Your part is the spring-loaded half of a split, 60-tooth gear wheel, module 0.5, 20°. It turns by up to 18° on a 7.96 mm journal of the fixed half, between that half's face (z = 0) and a clip at z = 2.55. The pinion's teeth end at z = 2.5 and a plate stands at z = 3, with a 25.4 mm hole on the wheel's axis where the clip and the end of the 4 mm long pin have room. A C-shaped spring of 1 mm wire, 23 mm across, must find room between the halves. It pushes this half round through a 1.5 mm pin at x = 6.7, y = 3, with 3 N. The gear runs in grease at up to 1,500 rpm, warm. Quantity: 1,000 a year.

The spring needs somewhere to lie, and a gap for it between the halves would push this one partly off the pinion. So the spring goes inside the wheel: a recess 25 mm across and 1.2 mm deep, facing the fixed half, gives the wire 0.2 mm of freedom in depth and 1 mm all round.

That sets the thickness. At 2.5 mm there is 1.3 mm of web left to hold the pin, the teeth end level with the pinion's, and the clip leaves 0.05 mm of play. Outside the recess a rim of almost 1.9 mm remains under the tooth roots.

The 8 mm bore runs on the journal with 0.04 mm of clearance. Brass C360 slides well there with grease. The blank is turned and the 60 teeth are hobbed to match the fixed half, so both halves fit the same pinion.

The model, in CadQuery:

```python
"""Master loose wheel."""

from math import acos, cos, degrees, pi, radians, sin, tan
import cadquery as cq

MODULE = 0.5
PRESSURE_ANGLE = 20
BACKLASH = 0.04
MASTER_TEETH = 60
JOURNAL_D = 8
LOOSE_T = 2.5
SPRING_ROOM = (25, 1.2)
WHEEL_PIN = (1.5, 4)
WHEEL_PIN_X = 6.7
WHEEL_PIN_Y = 3


def polar(r, angle):
    return (r * cos(radians(angle)), r * sin(radians(angle)))


def gear_outline(teeth):
    """Involute teeth, the first on +x."""
    pitch_r = MODULE * teeth / 2
    base_r, root_r, tip_r = pitch_r * cos(radians(PRESSURE_ANGLE)), pitch_r - 1.25 * MODULE, pitch_r + MODULE

    def involute(r):
        angle = acos(min(base_r / r, 1))
        return tan(angle) - angle

    flank = [(r, degrees((pi * MODULE / 2 - BACKLASH) / (2 * pitch_r) + involute(pitch_r) - involute(r))) for r in (root_r, pitch_r, tip_r)]
    outline = cq.Workplane("XY").moveTo(*polar(root_r, -flank[0][1]))
    for k in range(teeth):
        rising, falling = ([polar(r, k * 360 / teeth + side * half) for r, half in flank] for side in (-1, 1))
        outline = (
            outline.threePointArc(rising[1], rising[2])
            .lineTo(*falling[2])
            .threePointArc(falling[1], falling[0])
            .lineTo(*polar(root_r, (k + 1) * 360 / teeth - flank[0][1]))
        )
    return outline.close()


teeth = MASTER_TEETH

spring_room = cq.Workplane("XY").circle(SPRING_ROOM[0] / 2).extrude(SPRING_ROOM[1])

wheel = (
    gear_outline(teeth)
    .extrude(LOOSE_T)
    .cut(spring_room)
    .faces(">Z")
    .workplane(origin=(0, 0, LOOSE_T))
    .hole(JOURNAL_D)
    .moveTo(WHEEL_PIN_X, WHEEL_PIN_Y)
    .hole(WHEEL_PIN[0])
)

result = wheel
```
